Hand-tightened from outside, this part secures the 4.5 mm cable of a laboratory positioner by squeezing a rubber ring onto its jacket. It screws into an M6 x 0.5 port in a housing only 8 mm deep, the port centred in that depth. From the housing's face, the thread is usable to 7.8 mm; the ring, 5.5 mm across and 3 mm long when free, rests on a shoulder at 9.5 mm and should end up 2.5 mm long. The outside is wiped with isopropanol, and 600 are needed a year.

The squeeze should not depend on the fitter's feel. So the head stops against the housing when the thread end is 7 mm in, which leaves exactly 2.5 mm for the ring.

I turn the bushing from C360 brass bar, which threads and knurls cleanly, and nickel-plate it against handling and wiping.

- **Thread:** 6 mm long. A relief 5.4 mm across and 1 mm long under the head lets it screw down flat.
- **Grip:** a diamond-knurled band, 7 mm across and 3.2 mm long, stays 0.5 mm inside each edge of the 8 mm housing.
- **Nose:** it tapers to 5.8 mm, and the whole head stands out 5.8 mm.
- **Bore:** 4.6 mm passes the cable with 0.1 mm to spare, so the ring does the gripping.

The part in CadQuery (millimetres):

```python
"""Cable bushing."""

import cadquery as cq

CABLE_BORE = 4.6
KNURL_D, KNURL_L, BUSHING_L, NOSE_D = 7, 3.2, 5.8, 5.8
GLAND_D = 6
GLAND_L = 7
UNDERCUT_D = 5.4
UNDERCUT_L = 1

bushing = (
    cq.Workplane("XZ")
    .polyline([
        (CABLE_BORE / 2, -GLAND_L),
        (GLAND_D / 2, -GLAND_L),
        (GLAND_D / 2, -UNDERCUT_L),
        (UNDERCUT_D / 2, -UNDERCUT_L),
        (UNDERCUT_D / 2, 0),
        (KNURL_D / 2, 0),
        (KNURL_D / 2, KNURL_L),  # diamond knurled, drawn smooth
        (NOSE_D / 2, BUSHING_L),
        (CABLE_BORE / 2, BUSHING_L),
    ])
    .close()
    .revolve(360, (0, 0, 0), (0, 1, 0))
)

result = bushing
```
